Design the end cap of a small screw actuator. It closes the motor's tube and carries the pivots on which the whole actuator hangs and rocks. Measure from the seam with the tube.

- Tube: 18 mm outside, with an M17 × 0.5 internal thread from 1.2 to 4.2 mm below the seam.
- Motor: a 15 mm can that ends 5.3 mm above the seam. Terminals and a capacitor stand on it up to 8.5 mm, within an insulating sleeve 9.02 mm across and 4.8 mm long.
- Pivots: two stubs on one cross axis, 8 mm above the seam, with press shanks 3.03 mm across and 4.5 mm long. They share up to 350 N along the actuator.
- Lead: leaves at the centre through a rubber boot made for a 3.5 mm hole in a 1.5 mm wall.

The frame's plates are 20 mm apart. 1,000 a year.

The parts inside set a stepped bore, so the cap is turned from 6061-T6 bar and anodised. It is 18 mm across, flush with the tube and 1 mm clear of each plate.

The bore is 15.2 mm for the motor can and ends 5.7 mm above the seam, 0.4 mm past the can. Above that it narrows to 9 mm. This neck holds the sleeve and leaves walls 4.5 mm thick, so each stub is gripped over its whole shank. Both stub holes are reamed in one pass across the cap, which keeps them on one axis; a pin right through would block the terminals.

The roof is 1.5 mm thick with a 3.5 mm hole for the boot. Below the seam, a 3.7 mm spigot carries the M17 thread. Its wall is thin, about 0.6 mm under the thread, because the motor must pass inside.

The model, in build123d:

```python
"""Cap. Its seam lies on z = 0, its pivot along x."""

from build123d import *

LEAD_IN = 0.3
HOUSING_D = 18
CAP_L, CAP_CROWN = 12, 4  # the crown is what stands above the pivot
JOINT_D = 17
CAP_SPIGOT, CAP_BORE, CAP_ROOM, CAP_NECK, CAP_ROOF = 3.7, 15.2, 5.7, 9, 1.5
SEAM = 0.1  # broken edge at the housing's seams
STUB_D = 3
BOOT_HOLE = 3.5
CAP_SEAM = CAP_CROWN - CAP_L


def half_section(*points):
    """The section of a round piece, as (diameter, z) points."""
    with BuildSketch(Plane.XZ) as section:
        Polygon(*[(d / 2, z) for d, z in points], align=None)
    return section.sketch


roof = CAP_L - CAP_ROOF
with BuildPart() as cap:
    revolve(half_section(
        (BOOT_HOLE, CAP_L), (HOUSING_D - 2 * LEAD_IN, CAP_L), (HOUSING_D, CAP_L - LEAD_IN), (HOUSING_D, SEAM), (HOUSING_D - 2 * SEAM, 0),
        (JOINT_D, 0), (JOINT_D, LEAD_IN - CAP_SPIGOT), (JOINT_D - 2 * LEAD_IN, -CAP_SPIGOT),
        (CAP_BORE, -CAP_SPIGOT), (CAP_BORE, CAP_ROOM), (CAP_NECK, CAP_ROOM), (CAP_NECK, roof), (BOOT_HOLE, roof)), Axis.Z)
    with BuildSketch(Plane.YZ), Locations((0, -CAP_SEAM)):
        Circle(STUB_D / 2)
    extrude(amount=HOUSING_D, both=True, mode=Mode.SUBTRACT)

result = cap.part
```
